This piece ties three posts together at a bottom corner of a switchboard's steel frame. Turned over, it serves a top corner. Measure inward from the frame's side, back from its front and up from its underside.

- Sill: web 2.5 mm thick, with a 9 mm hole 146.5 in and 47 up.
- Upright and depth post: side webs 3 mm thick, with 7 mm holes 54 and 145 back, both 32 up.
- Depth post's foot: 3 mm thick, with an 11 mm hole 59.5 in and 105 back. It takes an M10 floor anchor or, at the top, a lifting eye.
- Upright's inner flange: 24 to 27 back, reaching 68.5 in.

Nothing may stand higher than 61. The screws, one M8 x 16 and two M6 x 12, are driven from outside only; their serrated heads bite through the posts' paint. The cabinet, up to 350 kg, may hang on two eyes, so 1.7 kN each. The posts are earthed through this joint. Indoor use; 4,000 a year.

Three posts meet here and their screws come from outside, so the brace itself must hold the threads. I fold it from 2.5 mm galvanised sheet: a flat gusset with one flange behind the sill and one along upright and depth post. Zinc, unlike paint, lets the threads carry the earth connection.

Plain sheet would give an M8 screw only two turns. Collars drawn 1.5 mm from the back make 4 mm of thread: three turns for the M8, four for each M6.

The side flange is 138 mm long, so it bridges the joint between upright and depth post. The gusset is notched round the upright's inner flange, with 8 mm to spare sideways and 5 mm behind.

Floor anchor and lifting eye each have an 11 mm hole through the gusset, so they pull on the brace as well as on the post's foot. Even alone, the upright's M6 would see 1,700 / 20 = 85 MPa in shear.

Bending is the weak spot, so the lifting eye's hole lies close to the side flange, 22 mm in and 120 back. In the anchor's hole, the eye would pull 54 mm from the flange: 1,700 × 54 = 92 N·m. Even shared by gusset and foot over the flange's full 138 mm, that would make about 230 MPa in the gusset and 280 in the foot, and such sheet yields near 200. From its own hole the lever is 16.5 mm, and the moment 28 N·m. So near the flange, a nut would load only some 50 mm of the sheet, and about 200 and 240 MPa would remain. The eye therefore screws into a steel plate under the gusset, 80 × 25 × 10 mm and tapped M10, that lies along the side flange. The plate spreads the pull over about 100 mm, which leaves about 100 and 120 MPa.

I ask the frame's designer for that plate, as a piece of its own for the top corners only. Two 10 mm welds on its inner edge, touched up with zinc paint, keep it from falling into the cabinet when the eye is out. I ask the designers of depth post, roof and left brace for an 11 mm hole in line with the eye's. The anchor's hole stays in the foot, but is left out of the roof; no cabinet may be lifted by it.

The model, in build123d:

```python
"""Right corner brace, from the frame's outer corner: X is 0 at the frame's side and negative inward. The constants in X count from the cabinet's middle."""

from build123d import *

WIDTH, HEIGHT = 1016, 2286
SKID_X = 447
POST_T, FRAME_T, COVER_T = 3, 2.5, 1.5  # 11 gauge for uprights and depth posts; 12 and 16 gauge
SIDE_X = WIDTH / 2 - COVER_T  # the frame's side, under the side sheet
CORNER_BOLT_X = 360
CORNER_BOLT_Z = 47
BRACE_H, BRACE_FRONT, BRACE_SIDE = 55, (340, 430), (32, 170)  # height; flanges from and to
BRACE_SCREWS = [(54, 32), (145, 32)]  # y, z: through upright and depth post, into the brace
ANCHOR_Y = 105
ANCHOR_D = 11
EYE_X, EYE_Y, EYE_D = 484.5, 120, 11  # lifting eye, close to the side flange
TAP_6 = 6
TAP_8 = 8
TAP_COLLAR = 1.5  # drawn behind the tapped holes
CUT = Mode.SUBTRACT


def mean(pair):
    return (pair[0] + pair[1]) / 2


def folded(points, t, plane=Plane.XY, radius=None):
    """The section of a folded sheet. The points run along one face, with the metal to their left; bends have one thickness inside unless given."""
    near, radius = [Vector(*p) for p in points], radius or t
    ways = [(b - a).normalized() for a, b in zip(near, near[1:])]
    lefts = [Vector(-w.Y, w.X) for w in ways]
    far = [p + (m + n) * (t / (1 + m.dot(n))) for p, m, n in zip(near, lefts[:1] + lefts, lefts + lefts[-1:])]
    with BuildSketch(plane) as section:
        Polygon(*near, *reversed(far), align=None)
        for k in range(1, len(ways)):
            inner, outer = (far[k], near[k]) if ways[k - 1].cross(ways[k]).Z > 0 else (near[k], far[k])
            fillet(section.vertices().sort_by_distance(inner)[0], radius)
            fillet(section.vertices().sort_by_distance(outer)[0], radius + t)
    return section.sketch


def outline(corners, plane=Plane.XZ):
    """A closed outline through corners (u, v) or (u, v, radius)."""
    points = [c[:2] for c in corners]
    clockwise = sum(a[0] * b[1] - b[0] * a[1] for a, b in zip(points, points[1:] + points[:1])) < 0
    with BuildSketch(plane) as shape:
        Polygon(*(points[::-1] if clockwise else points), align=None)
        for u, v, radius in (c for c in corners if len(c) == 3):
            fillet(shape.vertices().sort_by_distance((u, v, 0))[0], radius)
    return shape.sketch


def circles(plane, spots, d):
    with BuildSketch(plane) as pattern:
        with Locations(*spots):
            Circle(d / 2)
    return pattern.sketch


def across(sketch, length, mode=Mode.ADD, draft=0):
    """Extrudes a sketch evenly to both sides of its plane."""
    extrude(sketch, amount=length / 2, both=True, taper=draft, mode=mode)


def pierce(sketch):
    """Cuts a sketch through all."""
    across(sketch, 2 * HEIGHT, CUT)


def tapped(back, spots, d, way=-1, t=FRAME_T):
    """Tapped holes in frame sheet, with collars drawn from its back, along or against that plane's normal."""
    extrude(circles(back, spots, d + t), amount=way * TAP_COLLAR)
    across(circles(back, spots, d), 2 * t, CUT)


hand = 1

t, seat, (near, far) = FRAME_T, POST_T, BRACE_SIDE
(inner, outer), bend = (x - SIDE_X for x in BRACE_FRONT), -seat - 2 * t
with BuildPart() as brace:
    extrude(outline([(inner, 3 * t), (outer, 3 * t), (outer, near, 3), (bend, near), (bend, far), (-30, far), (inner, near)], Plane.XY.offset(seat)), amount=t)
    across(folded([(t, seat + BRACE_H), (t, seat), (4 * t, seat)], t, Plane.YZ.offset(mean((inner, outer)))), outer - inner)
    across(folded([(bend - t, seat), (-seat, seat), (-seat, seat + BRACE_H)], t, Plane.XZ.offset(-mean(BRACE_SIDE))), far - near)
    tapped(Plane.XZ.offset(-2 * t), [(CORNER_BOLT_X - SIDE_X, CORNER_BOLT_Z)], TAP_8)
    tapped(Plane.YZ.offset(-seat - t), BRACE_SCREWS, TAP_6)
    pierce(circles(Plane.XY, [(SKID_X - SIDE_X, ANCHOR_Y)], ANCHOR_D))  # for the floor anchor; not for lifting
    pierce(circles(Plane.XY, [(EYE_X - SIDE_X, EYE_Y)], EYE_D))  # for the lifting eye at a top corner, which screws into a plate under the gusset
    if hand < 0:
        mirror(about=Plane.YZ, mode=Mode.REPLACE)

result = brace.part
```
